- Ledge under each end of a pump cabinet's roof; it also takes the lifting eyes. Two per pump, 2,000 a year.
- Datum: the cabinet's outer end face, the pump's middle line, and the underside of the end frame's top flange. d runs inward.
- The flange, 2 thick, ends at d 24. Through it come M8 eye bolts at d 13, y ±75, and M4 screws at d 13, y ±40.
- The roof starts at d 24.4, with its underside 1 lower than the flange's. Its M4 screws are at d 30, y ±40.
- The painted roof is earthed through this part.
- Spilled water enters the 0.4 seam and must not drip onto the electrics below.
- Lifting 60 kg on two opposite eyes puts 60 x 9.81 / 2 = 294 N on one.
- Room: a breaker stands 9 below the flange, and screw tips reach in to d 5.

Threads decide the thickness. The 2 mm flange would give an M8 eye bolt 1.6 pitches; a strip of 8 mm gives 6.4 and still clears the breaker by 1. Because the strip lies under the flange, a lift presses the two together and does not load the small screws.

The strip is 32 x 190, laser-cut from S235, then milled and tapped. From d 24 inward its top is cut down by 1, so that the roof lies flat on it at its lower level. The roof's M4 threads keep 7 mm.

A gutter 4 wide and 3 deep runs under the seam over the whole length and is open at both ends. Water that enters the seam leaves at the strip's ends and does not drip along its inner edge. Below the gutter 5 mm of steel remains.

The finish is zinc plate, as paint would insulate the roof from earth. The strip starts at d 6, just clear of the screw tips.

CAD program (CadQuery, mm):

```python
"""Top strip, drawn upside down: z = 0 is the face that lies under the flange, and z runs down.

x = 0 lies at d 22, and x runs inward; y = 0 is the pump's middle line.
"""

import cadquery as cq

SIDES = (-1, 1)
LENGTH = 450
FRAME_W = 24
END_X = LENGTH / 2
COVER_DROP = 1
COVER_HIGH = (195, 172)
COVER_TOP_SCREW = 40  # from the pump's middle line
LIFT_X, LIFT_Y = 212, 75  # M8 for four eye bolts
FLANGE_SCREWS = ((8, LIFT_Y), (4, COVER_TOP_SCREW))  # through a frame's top into its strip
STRIP_W = 32
STRIP_NUT = 8
TOP_STRIP = 190
TOP_STRIP_T = 8
STRIP_X = COVER_HIGH[0] + STRIP_W / 2 - STRIP_NUT
STRIP_STEP = STRIP_X - END_X + FRAME_W
GUTTER_W, GUTTER_DEPTH = 4, 3  # under each seam between roof and frame; it drains beside the electrics


def top_strip_blank():
    strip = (
        cq.Workplane("XY")
        .box(STRIP_W, TOP_STRIP, TOP_STRIP_T, centered=(True, True, False))
        .edges("|Z")
        .fillet(2)
        .faces(">Z")
        .workplane(origin=(0, 0, 0))
        .pushPoints([(STRIP_W / 2 - STRIP_NUT, s * COVER_TOP_SCREW) for s in SIDES])
        .hole(4)
    )
    for d, y in FLANGE_SCREWS:
        strip = (
            strip.faces(">Z")
            .workplane(origin=(0, 0, 0))
            .pushPoints([(STRIP_X - LIFT_X, s * y) for s in SIDES])
            .hole(d)
        )
    return strip


step = (
    cq.Workplane("XY", origin=(STRIP_STEP, 0, 0))
    .box(STRIP_W, TOP_STRIP, COVER_DROP, centered=(False, True, False))
)
gutter = (
    cq.Workplane("XY", origin=(STRIP_STEP, 0, 0))
    .box(GUTTER_W, TOP_STRIP, GUTTER_DEPTH, centered=(True, True, False))
)

result = top_strip_blank().cut(step).cut(gutter)
```
